Two plate stages run out through this frame behind the doorway. Heights are above the bench, widths centred on the doorway.

- Door guides carry it at ±117 mm, up to 480 mm high, by M4 screws at 265 and 365. Jaw catches must stop 6 mm behind the guides.
- Lower stage: 193 mm wide, underside 262, plate top 290.4; catch 209 wide, at 274 to 288. Stop any plate above 291.5 against 236 N.
- Upper carrier: 152 wide, underside 324.5, plate top 347, shaft down to 313; catch 168 wide, at 330.5 to 344.5. After about 1° of roll, take 42 N under its edge.
- Each catch presses with 16 N.
- Rear face: ioniser bars, 220 x 11 mm, M3 at ±98, above and below the plates; air slide, M3 at (-17, 188) and (17, 228); two sensors at 387, centred at 39 and 84, each on two M4 32 mm apart.
- A door screw's head intrudes 2 mm at (0, 386) and rises 100 mm.

Wiped with ethanol; 200 a year.

Everything this frame does happens in one plane, so it is a flat plate: 6 mm aluminium 5052, laser-cut, tapped and anodised.

The lower window is 198 mm wide and the upper one 157 mm at the carrier's height, 2.5 mm more than stage and carrier on each side. Both catches are wider than their windows and land on 5.5 mm of frame at each end.

A cross bar from 291.5 to 305 mm stops a plate that sits too high. Taken as simply supported, it sees 236 x 198 / 4 / (13.5 x 6² / 6) = 144 MPa, which 5052-H32 stands.

Two ledges at 323 mm lie 1.5 mm under the carrier's edges, so it touches after 1.5 / 76 rad, about 1.1°. They are 5 mm high and 10.5 mm long. With the load at the tip they see 42 x 10.5 / (6 x 5² / 6) = 18 MPa.

A notch 24 mm wide, open at the top, lets the door's screw head pass. The ioniser bars sit just outside the windows, with their pins level with the edges.

The part in build123d (millimetres):

```python
"""Door frame."""

from functools import cache
from build123d import *

X, Y, Z = Vector(1, 0, 0), Vector(0, 1, 0), Vector(0, 0, 1)
CUT = Mode.SUBTRACT
CLEAR = {3: 3.4, 4: 4.5, 5: 5.5, 8: 9}


def pm(half, middle=0):
    return middle - half, middle + half


def grid(us, vs):
    return [(u, v) for u in us for v in vs]


FRAME_T = 2
FOOT_H = 20
BASE_T = 25
FLOOR = FOOT_H + BASE_T
REAR_Y = 596
SHELF_Z = 690
DOORWAY_Z = (258, 352)
GRID_Z = 293.5
GRID_T = 1.5
SUMP_DEPTH = 5
LOAD_Y = -29
STAGE_HALF = 96.5
JAW_T = 8
JAW_OPEN = 5
ROD_L = 50
CARRIER_HALF = 76
FLIP_Z = 321
FLAT_Z = 3.5
PORTAL_Y = (28, LOAD_Y + JAW_OPEN + JAW_T + ROD_L)
DOOR_GUIDE_X = 117
DOOR_GUIDE_Z = (265, 365, 465)
GAUGE_Z, REST_Z, PORTAL_GAP = GRID_Z - GRID_T - 0.5, FLIP_Z + FLAT_Z - 1.5, 2.5
MAGNET_X = 84
MAGNET_Z = 387
ION_X = pm(98)
ION_Z = (249.5, 362.5)
SLIDE_SCREWS = [(-17, 188), (17, 228)]
VACUUM_X = 213


def on(point, way=Z, across=None):
    return Location(Plane(point, x_dir=across or (Y if way.X else X), z_dir=way))


def up(points, z):
    return [on((x, y, z)) for x, y in points]


def rear(points, y):
    return [on((x, y, z), Y) for x, z in points]


def within(frame, spots):
    return [frame * spot for spot in spots]


UNITS = {"Power supply": (115, 215, 50, on((-175, 440, SHELF_Z))),
         "Computer": (130, 100, 50, on((0, 540, SHELF_Z))),
         "RF unit": (110, 170, 60, on((175, 440, SHELF_Z))),
         "HV module": (50, 30, 20, on((-170, REAR_Y, 282), -Y)),
         "Air valves": (80, 50, 36, on((-20, REAR_Y, 620), -Y)),
         "Vacuum valve": (36, 40, 28, on((VACUUM_X, REAR_Y + FRAME_T, 520), Y)),
         "Water trap": (50, 30, 50, on((VACUUM_X, REAR_Y + FRAME_T, 150), Y)),
         "Pump": (56, 56, 80, on((110, REAR_Y + FRAME_T, 100), Y)),
         "Leak sensor": (20, 20, 12, on((-70, 300, FLOOR - SUMP_DEPTH))),
         "Door switch": (20, 14, 10, on((MAGNET_X, PORTAL_Y[1], MAGNET_Z), Y)),
         "Plate sensor": (20, 20, 24, on((39, PORTAL_Y[1], MAGNET_Z), Y))}


def flange_holes(unit):
    wide, long = UNITS[unit][:2]
    return grid(pm(wide / 2 + 6), pm(long / 2 - 15) if long > 90 else [0])


def unit_screws(*units, z=2):
    return [spot for unit in units for spot in within(UNITS[unit][3], up(flange_holes(unit), z))]


def rect(us, vs, r=0, mode=Mode.ADD):
    with Locations((sum(us) / 2, sum(vs) / 2)):
        size = abs(us[1] - us[0]), abs(vs[1] - vs[0])
        RectangleRounded(*size, r, mode=mode) if r else Rectangle(*size, mode=mode)


def upright(y):
    """A sketch plane in x and z; it is extruded toward the front."""
    return Plane.XZ.offset(-y)


def holes(spots, d, depth=None):
    with Locations(*spots):
        Hole(d / 2, depth)


@cache
def make_door_frame():
    """Its cross bar stops a plate that sits too high on the lower stage; two ledges bear the upper carrier under a loading hand."""
    wide, narrow = pm(STAGE_HALF + PORTAL_GAP), pm(CARRIER_HALF + PORTAL_GAP)
    with BuildPart() as p:
        with BuildSketch(upright(PORTAL_Y[1])):
            rect(pm(125), (178, 400), 5)
            rect(wide, (DOORWAY_Z[0], GAUGE_Z), 3, CUT)
            rect(wide, (305, REST_Z - 5), 3, CUT)
            rect(narrow, (REST_Z, DOORWAY_Z[1] + 2), 3, CUT)
            rect(pm(CARRIER_HALF - 8), pm(10, REST_Z), mode=CUT)
            rect(pm(12), (376, 420), 3, CUT)
        extrude(amount=PORTAL_Y[1] - PORTAL_Y[0])
        holes(rear(grid(pm(DOOR_GUIDE_X), DOOR_GUIDE_Z[:2]), 0), CLEAR[4])
        holes(rear(SLIDE_SCREWS + grid(ION_X, ION_Z), 0), 3)
        holes(unit_screws("Plate sensor", "Door switch"), 4)
    return p.part


result = make_door_frame()
```
